The front ball bearing of a servo motor locates the whole rotor. Its outer ring sits in the flange and needs clamping from behind against 980 N of rearward push.

Datum: the outer ring's rear face.
- Outer ring 80 mm outside, 67.4 inside; the turning inner ring is 52.6 across.
- The flange's face round it lies 2.1 mm ahead of the datum.
- Four M4 screws come from the front through the flange, on a 92 mm circle at 45 degrees, and end 4 mm behind the datum.
- The flange also has a 4.3 mm hole, 11 deep, on that circle at 0 degrees.
- A rotor ring turns 5 mm behind the datum; coil ends begin at radius 58.
- The part is already on the shaft when the flange slides over the bearing, so nobody can see or reach its holes.

Yearly need: 12,000.

The screws come from the far side, so this part has to be the nut. A 5.8 mm plate of S235 gives M4 threads 5.8 mm of engagement for 245 N each, and ends 1 mm short of the rotor ring. It is blanked, which suits a flat ring at this volume, then turned and tapped.

A recess of 80.1 mm, 1.8 mm deep, drops over the outer ring and centres the plate. The ring stands 2.1 mm out of the flange, so with a bearing of full width 0.3 mm stays open there and the screws clamp the bearing, not the flange. But a standard bearing of this size may be 0.12 mm narrower: with a recess 2 mm deep the plate would then land on the flange and leave the ring 0.02 mm loose. At 1.8 mm, 0.18 mm stays open even with the narrowest bearing. The 72 mm bore overlaps the outer ring by 4 mm and stays well clear of the inner one.

The recess can't set the angle. A reamed 4 mm hole at 0 degrees takes a pressed dowel, which finds the flange's 4.3 mm hole and lines up the threads unseen. The outside is 104 mm, 4 mm beyond the threads.

The model is in build123d.

```python
"""Bearing retainer. Its recess centres it on the bearing's outer ring; its dowel clocks it to the flange.

z = 0 is its front face, 1.8 mm ahead of the outer ring's rear face; z runs rearward.
"""

import math
from build123d import *

MOUNT_ANGLE = 45
DOWEL_D = 4
FRONT_BEARING = (40, 52.6, 67.4, 80, 18)
RETAINER_D = 104
RETAINER_BORE = 72
RETAINER_T = 5.8
RETAINER_PCD = 92
RETAINER_PILOT_D, RETAINER_PILOT_L = FRONT_BEARING[3] + 0.1, 1.8  # shallow enough to clamp a bearing 0.12 under width
GUIDE_ANGLE = 0


def polar(radius, angle):
    return radius * math.cos(math.radians(angle)), radius * math.sin(math.radians(angle))


def profile(points, plane=Plane.XZ):
    """A closed sketch through (u, v) or (u, v, corner radius)."""
    with BuildSketch(plane) as sketch:
        with BuildLine():
            Polyline([p[:2] for p in points], close=True)
        make_face()
        for u, v, radius in (p for p in points if len(p) > 2):
            fillet(sketch.vertices().sort_by_distance((u, v))[0], radius)
    return sketch.sketch


bore, pilot, r = RETAINER_BORE / 2, RETAINER_PILOT_D / 2, RETAINER_D / 2
with BuildPart() as retainer:
    revolve(profile([(pilot + 0.3, 0), (r, 0), (r, RETAINER_T), (bore, RETAINER_T), (bore, RETAINER_PILOT_L), (pilot, RETAINER_PILOT_L, 0.4), (pilot, 0.3)]), Axis.Z)
    with PolarLocations(RETAINER_PCD / 2, 4, MOUNT_ANGLE):
        Hole(4 / 2)
    with Locations(polar(RETAINER_PCD / 2, GUIDE_ANGLE)):
        Hole(DOWEL_D / 2)

result = retainer.part
```
